A servo's second gear turns on a pin whose foot is a fixed tower, so its wheel has to reach round that tower. Heights run from the underside of the wheel's teeth: the tower is 6 mm across up to 1.2 mm, with its middle 0.3 mm off the pin's axis, then 3.3 mm across up to 2.55. Above it, the wheel is fixed to a hardened steel pinion by a plain 3.03 mm seat from 2.6 to 4.1, where the pinion's teeth begin. An 11-tooth steel pinion of module 0.3, 20°, shifted out by 0.4 module, drives it at 8.55 mm centres with 14 N at stall; that pinion ends at 1.55 mm, and another gear turns 5.3 mm from the axis above 1.6 mm. The yearly need is 20,000, running greased at 1,020 rpm.

The teeth are low and the pinion's seat is high, with the tower between them, so the wheel becomes a hat: a toothed brim, a sleeve and a crown.

The brim has 46 teeth and is 1.2 mm thick, which keeps its whole face on the driving pinion. The sleeve's 7 mm bore clears the off-centre tower by 0.2 mm. Outside it is 8.6 mm, which leaves a 0.8 mm wall and stays 1 mm clear of the gear beside it. The crown is 1.5 mm thick, the full length of the seat, and its 3.0 mm hole gives 0.03 mm of interference.

At 14 N on the teeth brass is strong enough, and it runs well against steel. C360 also turns cleanly: the whole hat comes from bar in one chucking, so bore, seat and tooth blank share one axis. The brim is then hobbed.

The part in FreeCAD (millimetres):

```python
"""Gear 2 wheel."""

import math

import FreeCAD as App
import Part
from FreeCAD import Vector

DECK_Z = 15.2
LEAD_IN = 0.3


class Gear:
    def __init__(self, module, teeth, shift, backlash=0.01, round_root=0):
        self.module = module
        self.teeth = teeth
        self.shift = shift
        self.backlash = backlash
        self.round_root = round_root


PRESSURE_ANGLE = 20
WHEEL_2 = Gear(0.3, 46, -0.4, 0.035)


def tip_d(gear):
    return gear.module * (gear.teeth + 2 + 2 * gear.shift)


def root_d(gear):
    return gear.module * (gear.teeth - 2.5 + 2 * gear.shift)


END_PLAY = 0.05
GEAR_GAP = 0.4
WELL_DEPTH, THRUST_H = 0.4, 0.15  # gear 1 lies in a well in the deck, on a pad
WHEEL_1_W = 1.2
WHEEL_2_W = 1.2
OUTPUT_W = 2.5
WELL_Z = DECK_Z - WELL_DEPTH
WHEEL_1_Z = WELL_Z + THRUST_H + END_PLAY
WHEEL_2_Z = WHEEL_1_Z + WHEEL_1_W + GEAR_GAP
OUTPUT_Z = WHEEL_2_Z + WHEEL_2_W + GEAR_GAP
WHEEL_3_Z = OUTPUT_Z + OUTPUT_W + GEAR_GAP
PINION_2_Z = WHEEL_3_Z - GEAR_GAP
HAT_D, HAT_BORE, HAT_CROWN = 8.6, 7, 1.5  # gear 2 covers the tower
HAT_H = PINION_2_Z - WHEEL_2_Z
SEAT_2_D = 3


def polar(radius, angle):
    return Vector(radius * math.cos(angle), radius * math.sin(angle), 0)


def spline(points):
    curve = Part.BSplineCurve()
    curve.interpolate(points)
    return curve.toShape()


def teeth(gear):
    """Outline of an involute gear with a tooth on +x."""
    pressure = math.radians(PRESSURE_ANGLE)
    pitch = gear.module * gear.teeth / 2
    base, root, tip = pitch * math.cos(pressure), root_d(gear) / 2, tip_d(gear) / 2
    thick = gear.module * (math.pi / 2 + 2 * gear.shift * math.tan(pressure)) - gear.backlash

    def half(radius):
        roll = math.acos(min(base / radius, 1))
        return thick / (2 * pitch) + math.tan(pressure) - pressure - math.tan(roll) + roll

    foot = root + gear.round_root
    radii = [foot + (tip - foot) * k / 4 for k in range(5)]
    step = 2 * math.pi / gear.teeth
    tooth = [
        spline([polar(r, -half(r)) for r in radii]),
        Part.Arc(polar(tip, -half(tip)), Vector(tip, 0, 0), polar(tip, half(tip))).toShape(),
        spline([polar(r, half(r)) for r in reversed(radii)]),
        Part.Arc(polar(foot, half(foot)), polar(root, step / 2), polar(foot, step - half(foot))).toShape(),
    ]
    edges = [
        edge.rotated(Vector(0, 0, 0), Vector(0, 0, 1), k * 360 / gear.teeth)
        for k in range(gear.teeth)
        for edge in tooth
    ]
    return Part.Face(Part.Wire(edges))


hat = Part.makeCylinder(HAT_D / 2, HAT_H)
hat = hat.makeChamfer(LEAD_IN, [e for e in hat.Edges if abs(e.CenterOfMass.z - HAT_H) < 1e-4])

wheel = teeth(WHEEL_2).extrude(Vector(0, 0, WHEEL_2_W))
wheel = wheel.fuse(hat).removeSplitter()
wheel = wheel.cut(Part.makeCylinder(HAT_BORE / 2, HAT_H - HAT_CROWN))
wheel = wheel.cut(Part.makeCylinder(SEAT_2_D / 2, HAT_H + 1))

result = wheel
Part.show(result)
```
